- Keeps dust and rinse water out of a cable port in a drone's plastic body, behind a small screwed cover.
- Datum: centre of the port. The opening is 40 x 20 mm with 4 mm corner radii, in a flat wall.
- The cover has a recess round the port, 48.4 x 28.4 mm and 1 mm deep, and its rim sits hard on the wall.
- Two 2.9 mm tapping screws, 27 mm either side of the centre, pull the cover down. The cover is 2.2 mm ASA, so it must not be bowed by a stiff seal.
- Opened now and then for service; 0 to 40 °C, wet and dusty.
- Two per drone, 6,000 a year.

Only two small screws close a thin cover, so the seal must give way easily. Soft closed-cell foam does that, where solid rubber would push the cover's middle outward. Open cells would soak up the rinse water and let it through.

The sheet is 1.5 mm thick and the recess 1 mm deep, so closing the cover squeezes it by a third. The cover's rim meets the wall and sets that squeeze, however hard the screws are turned.

The outline is 48 x 28 mm, which drops into the recess with 0.2 mm to spare all round. The hole matches the 40 x 20 mm port, so the band is 4 mm wide and nothing hangs into the opening. It is a flat shape with one thickness, and a die cuts it from sheet in one stroke.

CAD program (build123d, mm):

```python
"""End gasket."""

from build123d import *

PORT_W = 40
PORT_H = 20
FOAM_T = 1.5
FOAM_W = 4
CUT = Mode.SUBTRACT


def corners(x0, x1, y0, y1):
    return [(x0, y0), (x1, y0), (x1, y1), (x0, y1)]


def outline(points, plane=Plane.XY, radius=0):
    """A sketch through corners (u, v) or (u, v, radius)."""
    with BuildSketch(plane) as sketch:
        Polygon(*[p[:2] for p in points], align=None)
        for u, v, *own in points:
            if r := own[0] if own else radius:
                fillet(sketch.vertices().sort_by_distance((u, v, 0))[0], r)
    return sketch.sketch


def port_outline(margin):
    return [(x, y, 4) for x, y in corners(-PORT_W / 2 - margin, PORT_W / 2 + margin, -PORT_H / 2 - margin, PORT_H / 2 + margin)]


with BuildPart() as gasket:
    extrude(outline(port_outline(FOAM_W)), FOAM_T)
    extrude(outline(port_outline(0)), FOAM_T, mode=CUT)

result = gasket.part
```
